Each leg of a 255 kg wheeled stand needs a piece that joins it to its castor. Above stands a steel tube of 110 x 50 mm with a 4 mm wall, otherwise airtight; below, on the same centre, lies the castor's top plate, 100 x 85 x 5 mm, with four holes for M8 on 80 x 60 mm, the 80 along the tube's long side. If the stand is pushed until it rocks on two wheels, one castor carries 1.3 kN; castors must come off with a spanner, and 400 pieces are needed a year.

A flat plate does the job. It is S235, which welds to the tube, laser-cut to 110 x 85 mm: as long as the tube is wide, and as deep as the castor's plate. That leaves 17.5 mm of ledge on each side of the tube for the weld and the screws.

The screw holes lie 30 mm from the middle, only 5 mm outside the tube's face. An M8 nut needs 6.5 mm there, so the threads are cut in the plate itself. At 10 mm thick it gives M8 eight pitches. The welds have to stop short of these threads.

A 20 mm hole in the middle opens into the tube, so that hot gas can leave while the last seam is closed. Corners are rounded to 4 mm. Laser cutting gives the outline, and the threads are drilled and tapped in a jig.

The model, in build123d:

```python
"""Foot plate."""

from build123d import *

LEG_WIDTH = 110
FOOT_DEPTH = 85
FOOT_T = 10
FOOT_VENT = 20
CASTER_HOLES = (80, 60)
DOWN = (Align.CENTER, Align.CENTER, Align.MAX)


def holes(points, diameter, top, depth, on=Plane.XY):
    with Locations(on), Locations(*((x, y, top) for x, y in points)):
        Cylinder(diameter / 2, depth, align=DOWN, mode=Mode.SUBTRACT)


def window(size, at=(0, 0), radius=8):
    with BuildSketch() as sketch:
        with Locations(at):
            RectangleRounded(*size[:2], radius)
    return sketch.sketch


CASTER_SCREWS = [(i * CASTER_HOLES[0] / 2, j * CASTER_HOLES[1] / 2) for i in (-1, 1) for j in (-1, 1)]

with BuildPart() as part:
    extrude(window((LEG_WIDTH, FOOT_DEPTH), radius=4), FOOT_T)
    holes(CASTER_SCREWS, 8, FOOT_T, FOOT_T)
    holes([(0, 0)], FOOT_VENT, FOOT_T, FOOT_T)  # weld vent

result = part.part
```
